A germicidal lamp in a clean bench may burn only while the sliding glass front is shut. A striker on the glass then presses the lever of a microswitch, which this part holds above the cabinet's deck.

- Datum: the deck's top surface, 28 mm behind the cabinet's front face, on the switch's centreline.
- The switch stands against the vertical plane through the datum and faces forwards. Its body is 27.8 × 15.9 mm, centred 66.3 mm up.
- Two M3 screws hold it. Seen from the front, one is 11.1 mm to the left and 71.45 mm up, the other 11.1 mm to the right and 61.15 mm up.
- The glass moves ahead of that plane; keep clear of it.
- The striker comes down from above, from 28 mm right of the centreline onwards. Its height is adjustable.
- The press on the lever is light.
- The deck is 1.2 mm steel, coated after welding.
- Yearly need: 400.

A switch on a vertical face above a horizontal deck calls for a plain angle. It is laser-cut from 1.2 mm DC01, folded once, welded to the deck and powder-coated with it. Small errors in welded height do not matter, because the striker is adjustable.

The upright is 77.5 mm high, which leaves 6 mm of sheet above the centre of the upper screw. Its width of 36 mm backs the whole switch body and puts 6.9 mm beside each screw's centre. On the right it still ends 10 mm short of the striker's path.

The foot runs 25 mm backwards, away from the moving glass, and gives a flat for the welds.

An M3 thread cut in this sheet would have 1.2 / 0.5 = 2.4 turns. The two 4.2 mm holes take clinch nuts instead, so the switch can be replaced from the front without a loose nut behind.

The part in FreeCAD (millimetres):

```python
"""Switch bracket."""

import math

import FreeCAD as App
import Part
from FreeCAD import Vector

T = 1.2
LIP = 25
BEND_R = 2                                 # inside radius of the bends
WORK_Z = 740
DECK_Z = 1330
PAD = 2
OPENING = 430
SASH_H = 660
SASH_TOP = WORK_Z + PAD + OPENING + SASH_H
SWITCH_Z = SASH_TOP - OPENING - 4.5
CLINCH_HOLE = 4.2
SWITCH_HOLES = [(-11.1, 5.15), (11.1, -5.15)]

WIDTH = 36
HEIGHT = SWITCH_Z - DECK_Z + 10


def point(y, z):
    return Vector(-WIDTH / 2, y, z)


# Side profile, with both arcs of the bend about the same centre
centre = BEND_R + T
ridge = centre - (BEND_R + T) * math.sqrt(0.5)
hollow = centre - BEND_R * math.sqrt(0.5)
profile = Part.Wire([
    Part.makeLine(point(0, HEIGHT), point(0, centre)),
    Part.Arc(point(0, centre), point(ridge, ridge), point(centre, 0)).toShape(),
    Part.makeLine(point(centre, 0), point(LIP, 0)),
    Part.makeLine(point(LIP, 0), point(LIP, T)),
    Part.makeLine(point(LIP, T), point(centre, T)),
    Part.Arc(point(centre, T), point(hollow, hollow), point(T, centre)).toShape(),
    Part.makeLine(point(T, centre), point(T, HEIGHT)),
    Part.makeLine(point(T, HEIGHT), point(0, HEIGHT)),
])
bracket = Part.Face(profile).extrude(Vector(WIDTH, 0, 0))

# Holes for the switch's clinch nuts
switch_z = SWITCH_Z - DECK_Z - T
for x, z in SWITCH_HOLES:
    bracket = bracket.cut(Part.makeCylinder(CLINCH_HOLE / 2, 8, Vector(x, -4, switch_z + z), Vector(0, 1, 0)))

result = bracket
Part.show(result)
```
